- Job: clamp an ultrasound probe in a robot's holder, and let staff free it by hand with no tool or current.
- The probe's grip is 36 mm wide and 22 mm thick. It lies against the holder's flat wall, which has a 2 mm rubber pad, 26 by 56 mm; a second such pad is glued to this part.
- Two M4 thumb screws, 52 mm apart and level with the pads' middle, go through this part into the holder. Their knurled heads are 16 mm across.
- Beside the probe, the holder's rounded face lies at least 15.5 mm from this part's clamping face.
- The probe must not slip under 27.3 N along its length.
- Touched and disinfected many times a day.
- Yearly need: 120.

First the grip. With a friction of 0.5 on two rubber faces, 27.3 N needs 27 N of clamping. I allow three times that, 40 N a screw, which fingers easily give.

The jaw is a plate 68 by 70 mm and 7 mm thick, with the screws 26 mm either side of the middle. Four ribs, each 5 mm thick, wrap round it. At the back they stand 5 mm proud. At the front their ends reach 9 mm forward on both sides of the probe, 39 mm apart, so the 36 mm grip can't slide out sideways while the screws are loose. They stop more than 6 mm short of the holder. The two middle ribs leave 19 mm between them for the 16 mm screw heads.

Ribs on both faces would need a tool with deep pockets on each side. At 120 a year, PA12 printed from powder needs none, and it is painted so that it wipes clean.

The model, in build123d:

```python
"""Holder jaw. The origin is the centre of the robot's tool flange; z runs along the probe, away from its tip. The clamping face lies at y = JAW_Y and looks toward -y; the pads' middle is at z = PAD_Z."""

from build123d import *

CLEAR = {2: 2.4, 2.5: 2.9, 3: 3.4, 4: 4.5, 5: 5.5, 6: 6.6, 8: 9, 10: 11, 12: 13.5}
HOLDER_BACK = -37
PAD = 2
PAD_Z = -132
PROBE_WIDTH = 36
PROBE_THICK = 22
PAD_SQUEEZE = 0.3
JAW_Y, JAW_THICK, JAW_SCREW_X = HOLDER_BACK + 2 * (PAD - PAD_SQUEEZE) + PROBE_THICK, 7, 26


def toward_back(x, y, z):
    """A place whose z points along +y."""
    return Pos(x, y, z) * Rot(-90, 0, 0)


with BuildPart() as part:
    with BuildSketch(Plane.XZ.offset(-JAW_Y)):
        with Locations((0, PAD_Z)):
            RectangleRounded(2 * JAW_SCREW_X + 16, 70, 8)
    extrude(amount=-JAW_THICK)
    with BuildSketch(Plane.XY.offset(PAD_Z)):
        with Locations((0, JAW_Y + JAW_THICK / 2 - 2)):
            RectangleRounded(2 * JAW_SCREW_X + 17, JAW_THICK + 14, 5)
        with Locations((0, JAW_Y - 10)):
            Rectangle(PROBE_WIDTH + 3, 20, mode=Mode.SUBTRACT)
    rib = extrude(amount=2.5, both=True, mode=Mode.PRIVATE)
    add([Pos(0, 0, dz) * rib for dz in (-26, -12, 12, 26)])
    with Locations(*[toward_back(x, JAW_Y, PAD_Z) for x in (-JAW_SCREW_X, JAW_SCREW_X)]):
        Cylinder(CLEAR[4] / 2, 20, mode=Mode.SUBTRACT)

result = part.part
```
